A fixed post stands inside a turning hollow shaft and carries lamps and a height-adjustable head. Heights are from the post's lower end.

- Socket from 0 to 57 mm, bore 35.04 mm. A plain bush in the turning shaft, bore 35.08, runs round the post from 247 to 267.
- A lamp collar, bore 35.1, clamps at 373 to 393.
- The head's sleeve, 146 mm long with a bore of 35.08, slides between 400 and 611. An 8 mm pin at 538, on the +x side, keeps it from turning.
- A nut, bore 35.1, sits on the top end at 650. Its 16 mm screw reaches 74 mm down inside the post.
- Three 4 mm lamp leads come up from below and must leave toward the front between 280 and 373.
- Load: 240 N downward and 11 N m of bending from the head.
- Splashes of product are possible. 20 a year.

Leads and screw both run inside, so the post is a tube. It is sawn from 304 hollow bar to 650 mm and ground to 35 mm outside, because the bush and the head's sleeve run on it with only 0.08 mm of play. Stainless needs no coating that sliding would wear off.

The bore is 25 mm, which clears the 16 mm screw by 4.5 mm all round. The 5 mm wall leaves a section modulus of 3,110 mm³, and about 1,800 at the port for the leads, where 11 N m gives 6 MPa. Stiffness matters more: the post is held only in its socket, and with the head at its highest, about 480 mm above the socket, it bends some 0.12 mm (ML²/2EI). At the bush that is 0.02 mm, less than the 0.04 mm of play on each side, so the bush doesn't stiffen it.

Two holes go through one wall only. A 16 mm port at 300 mm faces the front and passes the three leads with room for a grommet. An 8 mm drilled hole at 538 mm takes the pin.

CAD program (CadQuery, mm):

```python
"""Column."""

import cadquery as cq

COLUMN_PORT = 16
COLUMN_D, COLUMN_WALL, COLUMN_Z, COLUMN_PORT_Z = 35, 5, (645, 1295), 945
HEAD_PIN_D = 8
HEAD_PIN_Z = 1183


def size(pair):
    return pair[1] - pair[0]


port = (
    cq.Workplane("XZ", origin=(0, 0, COLUMN_PORT_Z - COLUMN_Z[0]))
    .circle(COLUMN_PORT / 2)
    .extrude(COLUMN_D)
)  # for the lights' leads
head_pin = (
    cq.Workplane("YZ", origin=(0, 0, HEAD_PIN_Z - COLUMN_Z[0]))
    .circle(HEAD_PIN_D / 2)
    .extrude(COLUMN_D)
)

result = (
    cq.Workplane("XY")
    .circle(COLUMN_D / 2)
    .circle(COLUMN_D / 2 - COLUMN_WALL)
    .extrude(size(COLUMN_Z))
    .cut(port)
    .cut(head_pin)
)
```
